Each porcelain column of an SF6 breaker stands on a gas-tight box, sunk into a beam, that houses its crank. In mm from the column's axis and the beam's top, x right, y rearward: the beam has an opening 296 x 190 centred at y -27, and M16 bolts on a 280 square; the column's 274 flange takes ten M10 on a 248 circle at z 30, round a 150 bore sealed by a 160 x 5.3 O-ring; an earth bridge has M6 at x 44, y ±34, z 18; the crank, 55 wide, reaches 110 and swings ±30° about x -85, z -134, carried by a 47 x 14 bearing behind and a 52 spigot in front, whose flange takes four M6 at 45° on a 74 circle at y -52; a 34 bushing enters at x 100, z -145, with four M6 at 45° on a 54 circle, an M18 valve and an M30 bursting disc at x 20, y 50, z -175 and -70; the valve's pipe block takes M6 19 above and below it. Gas reaches 0.9 MPa, line pull bends the foot with 1.6 kNm; 900 a year.

A closed gas room with bosses on three sides is a job for cores, so I sand cast it in A356 and machine only seats, bores and threads.

The room and the slot above it are 58 mm wide, 1.5 mm more than the crank on each side. At 56 mm they would leave 0.5 mm, which is too little for cast walls: a sand core holds about ±1 mm, so the room could come out at 55 mm and jam the crank as it is lowered in. Seats and bores are placed from the crank, not from the cast walls, so the rear bearing stands 1 mm out into the room. Right of x 20 the slot is only 56 mm wide, or only 34 - 3 - 29 = 2 mm of metal would be left beside the earth bridge's threads; the crank's hub, which alone is 55 mm wide, goes down left of there. Its floor at z -210 lies 14 mm below the crank's lowest point. The rear bearing sits in a blind bore with 10 mm of metal behind it, so the shaft needs gas seals only in front.

With 1° of draft the side walls grow from 10 mm at the floor to 14 mm under the base. As a fixed plate, the thin edge sees 0.31 x 0.9 x 197² / 10.3² = 102 MPa when the disc bursts, which a pressure test must prove. As cast, A356 yields at about 85 MPa, so the box must be heat-treated to T6, which yields at 165 MPa or more. The room's roof stays 18 mm below the flange threads, so they can't leak.

The base is 330 mm square. A 2 mm hollow underneath leaves a rim to seat on. Line pull square to a side loads two bolts with 1,600 / 0.28 / 2 = 2.9 kN each; a diagonal pull loads one with up to 1,600 / 0.396 = 4.0 kN.

The part in CadQuery (millimetres):

```python
"""Crank box. The pole's square base and the gas-tight box under it; z = 0 lies on the beam."""

from math import cos, radians, sin
import cadquery as cq


def polar(radius, angle, centre=(0, 0)):
    return centre[0] + radius * cos(radians(angle)), centre[1] + radius * sin(radians(angle))


def circle_of(diameter, count, start=0, centre=(0, 0)):
    return [polar(diameter / 2, start + 360 * k / count, centre) for k in range(count)]


def corners_of(wide, high, centre=(0, 0)):
    return [(centre[0] + i * wide / 2, centre[1] + j * high / 2) for i in (-1, 1) for j in (-1, 1)]


def shifted(places, by):
    return [(u + by[0], v + by[1]) for u, v in places]


BEARING_FIT = 0.012  # k5 on a shaft, M6 in a seat
SPOT_FACE = 2  # a bolt's seat is sunk so far into a cast face
CLEAR = {3: 3.4, 4: 4.5, 5: 5.5, 6: 6.6, 8: 9, 10: 11, 12: 13.5, 16: 17.5, 20: 22}
WASHER = {3: (3.2, 7, 0.5), 6: (6.4, 12, 1.6), 8: (8.4, 16, 1.6), 10: (10.5, 20, 2), 16: (17, 30, 3)}
BEARING = {6006: (30, 55, 13), 6010: (50, 80, 16), 6204: (20, 47, 14), 6207: (35, 72, 17)}
BEAM_H = 240
BEAM_Z = 620
BEAM_TOP = BEAM_Z + BEAM_H
BASE_W, BASE_T, BASE_H, BASE_BOLTS = 330, 14, 30, corners_of(280, 280)
BORE_D = 150
FLANGE_D = 274
RIBS = 10
FLANGE_BOLTS = circle_of(248, RIBS)
FACE_SEAL = (160, 5.3)
GROOVE = {5.3: (6.5, 4.2), 3.55: (4.8, 2.7), 2.65: (3.6, 2)}  # by cord: wide, deep
BRIDGE_SCREWS = [(44, -34), (44, 34)]
SHAFT_X, SHAFT_Z = -85, 726  # this height and those of the ports count from the ground, 860 under the beam's top
BOX_LEFT, BOX_RIGHT, BOX_HALF, BOX_DEEP, BOX_WALL = -122, 75, 29, 210, 10  # the gas room
SLOT_STEP, SLOT_HALF = 20, 28  # right of this x the slot is narrower, beside the earth bridge's threads
SEAT_FRONT = 28  # the rear bearing's front face, 1 mm out of the cast wall
BOX_ROOF = -8  # of the gas room, 18 under the flange bolts' threads
BOX_LEDGE, BOX_RECESS, RECESS_H = 18, (288, 244), 2  # the floor of its bore, and the hollow inside its seating rim
RING_ROOM_D, RING_ROOM_DEEP = 38, 2  # behind the rear bearing's inner ring
BOX_FACE = 52
SLEEVE_D = 90
SLEEVE_SPIGOT = (52, 20)
SLEEVE_SCREWS = circle_of(74, 4, 45)
FEED_Z = 715
FEED_BORE = 34
FEED_FACE = 100
FEED_FLANGE = (68, 8)
FEED_SCREWS = circle_of(54, 4, 45)
BURST_AT = (20, 790)
BURST_THREAD = 30
PORT_X = 20
PORT_Z = 685
PORT_FACE = 50
PORT_SCREWS = [(0, -19), (0, 19)]
POLE_VALVE = (18, 20)
BOX_MID = (BOX_LEFT + BOX_RIGHT) / 2


def panel(wide, high, radius):
    return cq.Sketch().rect(wide, high).vertices().fillet(radius).reset()


def boss(diameter, start, end, places=((0, 0),), plane="XY"):
    """Round bosses at places on a plane, from start to end along its normal."""
    return cq.Workplane(plane).workplane(offset=start).pushPoints(places).circle(diameter / 2).extrude(end - start)


def seal_groove(seal, z, way):
    """An O-ring's groove in the face at z, sunk along way; the gas presses the ring against the outer wall."""
    outside, (wide, deep) = seal[0] + 2 * seal[1], GROOVE[seal[1]]
    return cq.Workplane("XY", origin=(0, 0, z)).circle(outside / 2).circle(outside / 2 - wide).extrude(way * deep)


def in_box(*places):
    return shifted(places, (0, -BEAM_TOP))


def root_of(size, face, at, plane):
    """Selects the edges where a boss of this size leaves the wall, short of its face."""
    reach, (u, v) = size / 2 + 2, at
    frame = cq.Plane.named(plane)
    return cq.selectors.BoxSelector(
        frame.toWorldCoords((u - reach, v - reach, 0)).toTuple(),
        frame.toWorldCoords((u + reach, v + reach, 0.95 * face)).toTuple(),
        boundingbox=True,
    )


def crank_room():
    """The gas room as its core leaves it: a slot for the crank under a round mouth."""
    room = (
        cq.Workplane("XY", origin=(BOX_MID, 0, BOX_ROOF))
        .placeSketch(panel(BOX_RIGHT - BOX_LEFT, 2 * BOX_HALF, 10))
        .extrude(-BOX_DEEP - BOX_ROOF)
        .faces("|Z").edges().fillet(4)
    )
    end = BORE_D / 2 - 8
    slot = (
        cq.Workplane("XY", origin=((SLOT_STEP - end) / 2, 0, 0))
        .placeSketch(panel(SLOT_STEP + end, 2 * BOX_HALF, 10))
        .extrude(BASE_H, both=True)
    )
    narrow = cq.Workplane("XY", origin=(end / 2, 0, 0)).placeSketch(panel(end, 2 * SLOT_HALF, 10)).extrude(BASE_H, both=True)
    return room.union(slot).union(narrow).union(boss(BORE_D, BOX_LEDGE, BASE_H))


def crank_box_body():
    """The outside of the casting."""
    wide, deep = BOX_RIGHT - BOX_LEFT + 2 * BOX_WALL + 8, 2 * (BOX_HALF + BOX_WALL) + 8
    body = (
        cq.Workplane("YX", origin=(BOX_MID, 0, RECESS_H))
        .placeSketch(panel(deep, wide, 22))
        .extrude(BOX_DEEP + BOX_WALL + RECESS_H, taper=1)
        .faces("<Z").edges().fillet(12)
    )
    for d, face, place, plane in (
        (SLEEVE_D, BOX_FACE, (SHAFT_X, SHAFT_Z), "XZ"),
        (68, -BOX_FACE - 2, (SHAFT_X, SHAFT_Z), "XZ"),
        (50, -PORT_FACE, BURST_AT, "XZ"),
        (FEED_FLANGE[0], FEED_FACE, (0, FEED_Z), "YZ"),
    ):
        at = in_box(place)
        body = body.union(boss(d, 0, face, at, plane)).edges(root_of(d, face, at[0], plane)).fillet(3)

    port_at = in_box((PORT_X, PORT_Z))[0]
    port_pad = (
        cq.Workplane("XZ", origin=(port_at[0], 0, port_at[1]))
        .placeSketch(panel(38, 58, 8))
        .extrude(-PORT_FACE)
    )
    body = body.union(port_pad).edges(root_of(58, -PORT_FACE, port_at, "XZ")).fillet(3)

    recess = (
        cq.Workplane("XY", origin=(0, 0, RECESS_H))
        .placeSketch(panel(*BOX_RECESS, 4))
        .extrude(-10)
        .faces(">Z").edges().fillet(3)
    )
    foot = FLANGE_D / 2 + 1
    flange = (
        cq.Workplane("XZ")
        .polyline([
            (0, BASE_T), (FLANGE_D / 2 + 6, BASE_T), (FLANGE_D / 2 + 6, BASE_T + SPOT_FACE),
            (foot, BASE_T + SPOT_FACE), (FLANGE_D / 2, BASE_H), (0, BASE_H),
        ])
        .close()
        .revolve(360, (0, 0, 0), (0, 1, 0))
        .edges(cq.selectors.BoxSelector(
            (-foot - 1, -foot - 1, BASE_T + SPOT_FACE - 1),
            (foot + 1, foot + 1, BASE_T + SPOT_FACE + 1),
            boundingbox=True,
        ))
        .fillet(4)
    )
    base = (
        cq.Workplane("XY")
        .placeSketch(panel(BASE_W, BASE_W, 14))
        .extrude(BASE_T + SPOT_FACE, taper=2)
        .cut(recess)
        .union(flange)
    )
    # the corner between the box's wall and the hollow's roof
    return (
        body.union(base)
        .edges(cq.selectors.BoxSelector(
            (BOX_MID - wide / 2 - 2, -deep / 2 - 2, RECESS_H - 1),
            (BOX_MID + wide / 2 + 2, deep / 2 + 2, RECESS_H + 1),
            boundingbox=True,
        ))
        .fillet(4)
    )


shaft, port, (_, seat, wide) = in_box((SHAFT_X, SHAFT_Z)), in_box((PORT_X, PORT_Z)), BEARING[6204]
feed = in_box((0, FEED_Z))

box = (
    crank_box_body()
    .cut(crank_room())
    .cut(seal_groove(FACE_SEAL, BASE_H, -1))
    .cut(boss(10, BASE_H - 20, BASE_H, FLANGE_BOLTS))
    .cut(boss(6, BOX_LEDGE - 13, BOX_LEDGE, BRIDGE_SCREWS))
    .cut(boss(WASHER[16][1] + 2, BASE_T, BASE_H, BASE_BOLTS))
    .cut(boss(CLEAR[16], 0, BASE_T, BASE_BOLTS))
)
box = (
    box.copyWorkplane(cq.Workplane("XZ", origin=(0, -BOX_FACE, 0)))
    .pushPoints(shaft)
    .cskHole(SLEEVE_SPIGOT[0], SLEEVE_SPIGOT[0] + 3, 60, depth=BOX_FACE)  # leads the sleeve's O-ring in
)
box = (
    box.cut(boss(seat - BEARING_FIT, -SEAT_FRONT - wide, 0, shaft, "XZ"))
    .cut(boss(RING_ROOM_D, -SEAT_FRONT - wide - RING_ROOM_DEEP, 0, shaft, "XZ"))
    .cut(boss(6, BOX_FACE - 12, BOX_FACE, shifted(SLEEVE_SCREWS, *shaft), "XZ"))
    .cut(boss(POLE_VALVE[0], -PORT_FACE, 0, port, "XZ"))
    .cut(boss(6, -PORT_FACE, 12 - PORT_FACE, shifted(PORT_SCREWS, *port), "XZ"))
    .cut(boss(BURST_THREAD, -PORT_FACE, 0, in_box(BURST_AT), "XZ"))
    .cut(boss(FEED_BORE, 0, FEED_FACE, feed, "YZ"))
    .cut(boss(6, FEED_FACE - 12, FEED_FACE, shifted(FEED_SCREWS, *feed), "YZ"))
)

result = box
```
